One piece joins four sliding blocks and a lifting arm into a carriage that raises a 20 kg pile of crates at 0.6 m/s.

Datum: x = 0 midway between two vertical rods, z = 0 at the underside of the lower blocks. The rods are at x = ±185 mm. Blocks are 70 mm wide and 40 mm high, with undersides at z = 0 and 165 mm. Their rear faces lie in one plane, and each has two M8 threads, 16 mm deep, 26 mm either side of the rod's axis and at half height.

The arm, 25 mm wide and 50 mm high, points rearward at x = -230, z = 57 mm. The pile's centre is at x = 0, 472 mm behind this piece. A fixed shelf below leaves room down to z = -55 mm. Daily hosing; one a year.

Blocks with coplanar faces and an arm at right angles to them call for one flat plate: 496 x 230 x 7.94 mm, laser-cut from 304 so that the arm can be welded on.

- **Width:** the arm's outer edge is at x = -242.5 mm. The plate ends at 248, which leaves 5.5 mm for the weld.
- **Height:** it runs from z = -20 to 210 mm, which covers both rows of blocks and clears the shelf by 35 mm.
- **Thickness:** the pile puts 196 x 0.472 = 92.5 N m into the plate at the arm. If only a 120 mm wide strip resists it, the stress is 73 MPa. In 4.76 mm plate it would be 204 MPa, close to yield.

Eight 9 mm holes match the blocks' M8 threads and leave room to align the blocks on their rods before tightening. The arm passes between the two rows of bolt heads.

The model, in CadQuery:

```python
"""Carriage plate, drawn flat: x is as in the datum, y runs up from the lower edge (y = 0 is the datum's z = -20), and the arm's face is z = 0.

LINE_X, ROD_X, CARRIAGE_Z and BLOCK_Z are places in the whole machine: its x = 540 and height 160 are the datum's zeros.
"""

import cadquery as cq


def either(half, middle=0):
    return [middle - half, middle + half]


MID_PLATE = 7.94
CLEAR = {5: 5.5, 6: 6.6, 8: 9, 10: 11, 12: 13.5}
LINE_X = 540
ROD_X = either(185, LINE_X)
CARRIAGE_PLATE, CARRIAGE_Z, BLOCK_Z = (496, 230), 140, [160, 325]
BLOCK_H = 40
BLOCK_BOLTS = either(26)

points = [(x + bolt - LINE_X, z + BLOCK_H / 2 - CARRIAGE_Z) for x in ROD_X for bolt in BLOCK_BOLTS for z in BLOCK_Z]

result = (
    cq.Workplane("XY")
    .box(*CARRIAGE_PLATE, MID_PLATE, centered=(True, False, False))
    .edges("|Z")
    .fillet(6)
    .faces(">Z")
    .workplane(origin=(0, 0, 0))
    .pushPoints(points)
    .hole(CLEAR[8])
)
```
